Design the near half of the outer cover for a heated treatment head, 300 a year. It keeps hands off the warm inside; handling loads go elsewhere.

Datum: mouth centre, x forward, z up, joint plane y 0.

- Far half: three 4.2 mm tapping screws arrive at (x, z) 87, 40; −73, 60; 71, 233.
- Mouth ring: groove 126 mm across, z −2.2 to 1.8.
- Inner cone: radius 81 at z 72, 67 at 198, 42 at 323. It shows above the cover.
- Neck: 44 mm across, entering from x −118, z 215, falling 25° forward.
- Handhold: a slab 28 mm thick leaving rearward through x −62, z 22, dipping 27°, 111 mm wide there.
- Side window, open to the front: z 75 to 218 at x 110, narrowing to a round end at x −41. A trim is cemented in.

A 400 °C heater sits on the axis.

Bosses, a groove fit and a curved skin in one thin part call for injection moulding. PC V0 stands the warmth and doesn't feed a flame. The wall is 2.5 mm.

The mould opens sideways, so everything needs draft along y. Each level of the skin is an arc centred 4 mm beyond the joint plane, which gives at least 2° at the joint. Only the underside round the mouth is a cone about the head's axis: it has no draft right at the joint, but 1° within 5 mm of it, and lets go like any half-round. The window widens outward at 3°, and the upper edge rises at 2°.

The mouth's edge runs in the ring's groove with 0.2 mm to spare, so the ring locates the shell. It clears the cone by 0.4 mm and the handhold by 0.3 mm, so a pull on the handhold doesn't load it. The neck's opening is half-round, which lets the shell close from the side, and runs out to the upper edge, so that no thin sliver stands over the neck.

Three bosses, 8.4 mm across at the joint with 3.6 mm holes, take the tapping screws, so no screw shows on this side.

The model, in CadQuery:

```python
"""Near head shell."""

import math
import cadquery as cq


def sin(a):
    return math.sin(math.radians(a))


def cos(a):
    return math.cos(math.radians(a))


def tan(a):
    return math.tan(math.radians(a))


FAR = 600  # longer than any piece is wide


def between(rows, at):
    """The row at a height between the given ones, on curves that never overshoot them."""
    rates = [[(v - u) / (b[0] - a[0]) for u, v in zip(a, b)] for a, b in zip(rows, rows[1:])]
    slopes = [rates[0], *([2 * p * q / (p + q) if p * q > 0 else 0 for p, q in zip(a, b)] for a, b in zip(rates, rates[1:])), rates[-1]]
    k = min(max(sum(r[0] <= at for r in rows) - 1, 0), len(rows) - 2)
    h = rows[k + 1][0] - rows[k][0]
    t = (at - rows[k][0]) / h
    return [(1 + 2 * t) * (1 - t) ** 2 * a + t * (1 - t) ** 2 * h * p + t * t * (3 - 2 * t) * b + t * t * (t - 1) * h * q
            for a, b, p, q in zip(rows[k], rows[k + 1], slopes[k], slopes[k + 1])][1:]


RING = (44, 34, 2)
KNUCKLE_FLANGE = (30, 34.5)
TILT = 25
NECK_L = 45
NECK_FLANGE = (58, 6)
NECK_END = KNUCKLE_FLANGE[1] + RING[2] + NECK_L
WRIST_IN_HEAD = (-118, 215)
HEAD_ROWS = [(-8, 64, 79), (0, 68, 83), (45, 82, 101), (95, 91, 105), (150, 88, 100), (205, 72, 89), (240, 48, 80), (260, 20, 71), (270, -5, 50)]  # height, rear, front
HEAD_WALL, HEAD_LEAN, CHIN_SLOPE, CHIN_ROUND, HEAD_GAP = 2.5, 4, 17, 4, 0.4
HOOD_EDGE = [(-80, 215), (-57, 215), (-32, 219.5), (0, 231), (30, 248.5), (44, 259), (56, 267), (70, 276)]  # x, z: the shells end on the cone in a land of 1.2
HOOD_DRAFT, NECK_OPENING = 2, 24  # the neck's hole is open to that edge
SHUT_OFF = 5  # the lean at which core and cavity meet in the shells' mouth
CONE_ROWS, CONE_ROUND = [(72, 81), (198, 67), (323, 42)], 5  # height, radius
WINDOW_TOP = (218, 183)
WINDOW_BOTTOM = (75, 96)
WINDOW_NOSE = -41
HEAD_SCREWS = [(87, 40), (-73, 60), (71, 233)]
MOUTH_D = 132
MOUTH_Z = (-9, 8)
MOUTH_GROOVE = (126, -2.2, 1.8)
GRIP_ROOT, GRIP_DROP, GRIP_L, GRIP_BACK, GRIP_W, GRIP_BAND, GRIP_BAR = (-62, 22), 27, 106, 36, (96, 156), 28, 13  # GRIP_W: its width at the inner end, GRIP_BACK ahead of GRIP_ROOT, and at the far end
GRIP_ROUND = 5

NECK_PLANE = cq.Plane(origin=(WRIST_IN_HEAD[0], 0, WRIST_IN_HEAD[1]), xDir=(sin(TILT), 0, cos(TILT)), normal=(cos(TILT), 0, -sin(TILT)))  # z runs into the head


def egg(wall=0.0):
    """The near half of the head's outer body; with wall, the room inside it."""
    low, high, past = HEAD_ROWS[0][0], HEAD_ROWS[-1][0] - 1.6 * wall, 1 if wall else 0
    sections = []
    for z in (low + (high - low) * k / 24 for k in range(25)):
        row, above, below = (between(HEAD_ROWS, z + dz) for dz in (0, 1, -1))
        rear, front = (r - wall * math.hypot(1, (a - b) / 2) for r, a, b in zip(row, above, below))
        middle, radius = (front - rear) / 2, math.hypot((front + rear) / 2, HEAD_LEAN)
        half = math.sqrt(radius ** 2 - (HEAD_LEAN - past) ** 2)
        start, end = cq.Vector(middle - half, past, z), cq.Vector(middle + half, past, z)
        sections.append(cq.Wire.assembleEdges([
            cq.Edge.makeThreePointArc(start, cq.Vector(middle, HEAD_LEAN - radius, z), end),
            cq.Edge.makeLine(end, start),
        ]))
    lip, rise = MOUTH_GROOVE[1] + 0.2 + wall / cos(CHIN_SLOPE), 60 * tan(CHIN_SLOPE)
    floor, r = lip - 3 * tan(CHIN_SLOPE), MOUTH_GROOVE[0] / 2
    chin = (
        cq.Workplane("YZ")
        .polyline([(0, floor), (r - 3, floor), (r + 60, lip + rise), (r + 60, FAR), (0, FAR)])
        .close()
        .revolve(360, (0, 0, 0), (0, 1, 0))
    )
    return (
        cq.Workplane(obj=cq.Solid.makeLoft(sections))
        .intersect(chin)
        .edges()
        .filter(lambda e: e.Center().y < -MOUTH_D / 4 and lip < e.Center().z < lip + rise)
        .fillet(CHIN_ROUND - wall)
    )


def bullet(out=0.0):
    """The body of the head's cone, grown by out."""
    (z0, r0), (z1, r1), (z2, r2) = CONE_ROWS
    section = (
        cq.Sketch()
        .arc((r0 + out, z0), (r1 + out, z1), (r2 + 0.75 * out, z2 + out))
        .segment((r2 + 0.75 * out, z2 + out), (0, z2 + out))
        .segment((0, z2 + out), (0, z0))
        .segment((0, z0), (r0 + out, z0))
        .assemble()
        .vertices(cq.selectors.NearestToPointSelector((r2, z2, 0)))
        .fillet(CONE_ROUND + out)
    )
    return cq.Workplane("YZ").placeSketch(section).revolve(360, (0, 0, 0), (0, 1, 0))


def window():
    """The C-shaped opening of the near shell; it widens outward, for draft."""
    front, radius = 110, (WINDOW_TOP[1] - WINDOW_BOTTOM[1]) / 2
    sections = []
    for y in (-2, 110):
        by = (y - 45) * tan(3)
        corners = [(front, WINDOW_BOTTOM[0] - by), (front, WINDOW_TOP[0] + by), (WINDOW_NOSE - by, WINDOW_TOP[1] + by), (WINDOW_NOSE - by, WINDOW_BOTTOM[1] - by)]
        section = cq.Sketch().polygon([*corners, corners[0]]).vertices("<X").fillet(radius + by)
        sections.append(section.moved(cq.Location(cq.Vector(0, 0, y))))
    return cq.Workplane("XZ").placeSketch(*sections).loft(ruled=True)


GRIP_PLANE = cq.Plane(origin=(GRIP_ROOT[0], 0, GRIP_ROOT[1]), xDir=(-cos(GRIP_DROP), 0, -sin(GRIP_DROP)), normal=(-sin(GRIP_DROP), 0, cos(GRIP_DROP)))
GRIP_FLANK = cq.Vector(GRIP_BACK + GRIP_L, (GRIP_W[1] - GRIP_W[0]) / 2, 0)  # along its near side


def grip_notch(out):
    """The slot in the near shell through which the grip passes; it narrows outward, for draft."""
    side, high = GRIP_W[0] / 2 + out, GRIP_BAND / 2 + out
    wide = high + (GRIP_BAR + side) * tan(1)
    corners = [(-GRIP_BAR, -wide), (side, -high), (side, high), (-GRIP_BAR, wide)]
    section = cq.Wire.makePolygon([cq.Vector(-GRIP_BACK, y, z) for y, z in corners], close=True)
    section = section.fillet2D(GRIP_ROUND, cq.Workplane(obj=section).vertices(">Y").vals())
    notch = cq.Solid.extrudeLinear(section, [], GRIP_FLANK.normalized() * (2 * GRIP_BACK))
    return cq.Workplane(obj=notch.moved(cq.Location(GRIP_PLANE)))


def cone_along_y(point, d, start, end, draft):
    """A drafted boss or core pin on the near side, of diameter d at start."""
    return cq.Workplane(obj=cq.Solid.makeCone(
        d / 2, d / 2 + (end - start) * tan(draft), end - start,
        cq.Vector(point[0], -start, point[1]), cq.Vector(0, -1, 0),
    ))


def over_hood():
    """What lies above the near shell's upper edge and above the neck; the edge rises outward, for draft."""
    (rear, _), (front, _), top = HOOD_EDGE[0], HOOD_EDGE[-1], CONE_ROWS[-1][0]
    section = (
        cq.Workplane("XZ", origin=(0, 1, 0))
        .moveTo(*HOOD_EDGE[0])
        .spline(HOOD_EDGE[1:], includeCurrent=True)
        .lineTo(front, top)
        .lineTo(rear, top)
        .close()
        .val()
    )
    above = cq.Solid.extrudeLinear(section, [], cq.Vector(0, -cos(HOOD_DRAFT), sin(HOOD_DRAFT)) * CONE_ROWS[0][1])
    opening = cq.Workplane(NECK_PLANE).box(RING[0], NECK_OPENING, NECK_END, centered=(False, True, False))
    return cq.Workplane(obj=above).union(opening)


def mouth_seat(low, high):
    """The near shell's bore in the mouth ring's groove; its ends run out straight to the parting, for draft."""
    r = MOUTH_GROOVE[0] / 2 + 0.2
    x, y = r * cos(SHUT_OFF), r * sin(SHUT_OFF)
    return (
        cq.Workplane("XY", origin=(0, 0, low))
        .moveTo(-x, -y)
        .threePointArc((0, -r), (x, -y))
        .lineTo(x + y, x - y)
        .lineTo(-x - y, x - y)
        .close()
        .extrude(high - low)
    )


# The outer body of the shell and the room that its core forms
outer = egg().cut(window())

room = egg(HEAD_WALL)
for point in HEAD_SCREWS:
    room = room.cut(cone_along_y(point, 8.4, 0, 60, 0.55).cut(cone_along_y(point, 3.6, -1, 61, -0.55)))

neck = cq.Workplane(NECK_PLANE).circle(RING[0] / 2 + 0.5).extrude(NECK_END - NECK_FLANGE[1])
room = room.union(
    cq.Workplane()
    .add(bullet(HEAD_GAP))
    .add(neck)
    .add(over_hood())
    .add(grip_notch(0.3))
    .add(mouth_seat(*MOUTH_Z))
)

result = outer.cut(room)
```
